Design the open-topped box in which an electrician connects a 400 V motor, to IP55 in hosed-down halls, for 20,000 motors a year. Heights are from the top of the pressed gasket below, x runs away from the cable side and y toward the drive end: the frame's face lies 0.8 mm lower with M5 threads at (±26, ±26), leads with 8 mm lugs rise at (±13.5, 22), and a 32 x 50 mm terminal block sits 8 mm up, centred on (5, -10), with M4 screws at (5, -1) and (5, -19). An M4 earth screw goes at (-27, -8), two M20 x 1.5 entries for glands with 24 mm hexagons lie at y = ±18 mm, 14 mm up, and a 94 mm square lid with M4 screws at (±42, ±42) closes on a gasket 30.5 mm up; the frame's earth path must not depend on rubber.

Everything here is a thin shell with bosses, and at 20,000 a year that is a die casting, in A380, painted. The outside and the cavity both narrow toward the floor, so two die halves form the box without slides. Three walls are about 3.3 mm thick and the floor 3 mm.

Four feet, 0.8 mm high, stand on the frame through the gasket. The M5 screws therefore clamp with no rubber in between, and stay tight. Paint on the feet can insulate them, so the earth path runs through the screws into the frame's threads: serrated washers under their heads and under the earth lug must bite through the paint.

A gland's hexagon is 27.7 mm across corners and reaches 27.9 mm up, but the box's own rim starts at 27 mm. A pad brings the entry wall out toward the rim, and 30 mm spot-faces let the hexagon turn. The wall there is about 7.5 mm thick, which gives five turns of thread.

The floor is too thin for M4 threads, so block and earth screw stand on bosses 5 mm above it, with 8 mm of metal for the thread. A 38 x 13 mm window passes the leads beside the block. The mouth's corners are cut off by 7 mm, which keeps the lid screws outside the sealed space.

CAD program (CadQuery, mm):

```python
"""Terminal box."""

from math import radians, sqrt, tan
import cadquery as cq


def both_sides(*places):
    return [(side * x, y) for x, y in places for side in (1, -1)]


def corners(x, y):
    return [(x, y), (-x, y), (-x, -y), (x, -y)]


SQUEEZE = 0.2
PITCH = {3: 0.5, 4: 0.7, 5: 0.8, 6: 1, 8: 1.25, 16.66: 1.337, 20: 1.5}
CLEAR = {3: 3.4, 4: 4.5, 5: 5.5, 6: 6.6, 8: 9}
NECK_SCREWS = corners(26, 26)
LEAD_HOLES = both_sides((13.5, 22))
BOX = 86
BOX_RIM = 94
BOX_HEIGHT = 30.5
BOX_FLOOR = 3
RUBBER = 1
LID_SCREWS, LID_THREAD, ENTRIES, ENTRY_SEAT = corners(42, 42), 9, [(18, 14), (-18, 14)], 30
ENTRY_PAD, ENTRY_WALL = 68, cq.Plane((1 - BOX_RIM / 2, 0, 0), (0, -1, 0), (-1, 0, 0))
BOX_FOOT, BOX_GAP = 8.4, RUBBER * (1 - SQUEEZE)  # four feet stand on the frame through the gasket, so the earth bond keeps its clamp
BLOCK_X = 5
BLOCK_Y = -10
BLOCK_SEAT = 8
STUD_PITCH = 18
BLOCK_SCREWS, EARTH = [(BLOCK_X, BLOCK_Y + j * STUD_PITCH / 2) for j in (1, -1)], (-27, -8)


def lean(depth, inside=False):
    """How far a die-cast wall leans over its depth."""
    return sqrt(abs(depth)) / (5.8 if inside else 10)


def turned(outline):
    return cq.Workplane("XZ").polyline(outline).close().revolve(360, (0, 0, 0), (0, 1, 0))


def rod(d, z0, z1, d1=None):
    return turned([(0, z0), (d / 2, z0), ((d1 or d) / 2, z1), (0, z1)])


def boss(d, root, tip):
    """A cast boss, d across at its tip."""
    return rod(d, tip, root, d + 2 * lean(tip - root))


def tap_drill(d):
    return round(d - PITCH[d] + 0.01, 1)


def drill_depth(d, depth):
    return depth + 1.6 * PITCH[d]


def tapped(d, depth):
    r, floor = tap_drill(d) / 2, -drill_depth(d, depth)
    return turned([(0, 1), (d / 2, 1), (d / 2, -depth), (r, -depth), (r, floor), (0, floor - r / tan(radians(70)))])


def at(shape, places, on="XY"):
    """Copies of a shape at places on a plane."""
    solid = shape.val()
    return cq.Workplane(on).pushPoints(places).eachpoint(lambda place: solid.moved(place), True)


def drafted(outline, z0, z1, inside=False):
    """A cast wall or pocket that has the outline at z0 and narrows toward z1."""
    tip = outline.offset2D(-lean(z1 - z0, inside), "intersection")[0]
    wires = [outline.translate(cq.Vector(0, 0, z0)), tip.translate(cq.Vector(0, 0, z1))]
    return cq.Workplane(obj=cq.Solid.makeLoft(wires, True))


def wedge(root, tip, height):
    """A rib or pad that tapers from one rectangle to another."""
    return cq.Workplane().rect(*root).workplane(offset=height).rect(*tip).loft(ruled=True)


def panel(length, width, corner):
    outline = cq.Wire.makePolygon([cq.Vector(x, y, 0) for x, y in corners(length / 2, width / 2)], close=True)
    return outline.fillet2D(corner, outline.Vertices())


def box_mouth():
    half = (BOX - 5) / 2
    mouth = cq.Wire.makePolygon([cq.Vector(x, y, 0) for x, y in corners(half, half)], close=True)
    mouth = mouth.chamfer2D(7, mouth.Vertices())
    return mouth.fillet2D(3, mouth.Vertices())


def terminal_box_casting():
    hollow = (
        drafted(box_mouth(), BOX_HEIGHT, BOX_FLOOR, True)
        .cut(wedge((8, 64), (6, 62), BOX_HEIGHT - 4).translate((1 - BOX / 2, 0, 0)))
        .cut(at(boss(9, 0, BLOCK_SEAT), BLOCK_SCREWS + [EARTH]))
    )
    lead_window = drafted(panel(38, 13, 4), BOX_FLOOR, 0).translate((0, LEAD_HOLES[0][1], 0))
    # brings the entries out to the rim, so a gland's hexagon turns clear
    entry_pad = drafted(panel(12, ENTRY_PAD, 1), BOX_HEIGHT - 3.5, 0).translate((6.2 - BOX_RIM / 2, 0, 0))
    return (
        drafted(panel(BOX + 1.5, BOX + 1.5, 7), BOX_HEIGHT, 0, True)
        .faces("<Z").edges().fillet(1)
        .union(drafted(panel(BOX_RIM, BOX_RIM, 5), BOX_HEIGHT, BOX_HEIGHT - 3.5))
        .union(at(boss(8.6, BOX_HEIGHT - 1, BOX_HEIGHT - 12), LID_SCREWS))
        .union(at(boss(BOX_FOOT, 0, -BOX_GAP), NECK_SCREWS))
        .union(entry_pad)
        .cut(hollow)
        .cut(lead_window)
    )


entry = turned([(0, -9), (10, -9), (10, 0), (ENTRY_SEAT / 2, 0), (ENTRY_SEAT / 2, 5), (0, 5)])  # M20 x 1.5

result = (
    terminal_box_casting()
    .cut(at(rod(CLEAR[5], -1, BOX_FLOOR + 1), NECK_SCREWS))
    .cut(at(rod(4, 0, BLOCK_SEAT), BLOCK_SCREWS + [EARTH]))
    .cut(at(tapped(4, LID_THREAD), LID_SCREWS, cq.Plane((0, 0, BOX_HEIGHT), (1, 0, 0), (0, 0, 1))))
    .cut(at(entry, ENTRIES, ENTRY_WALL))
)
```
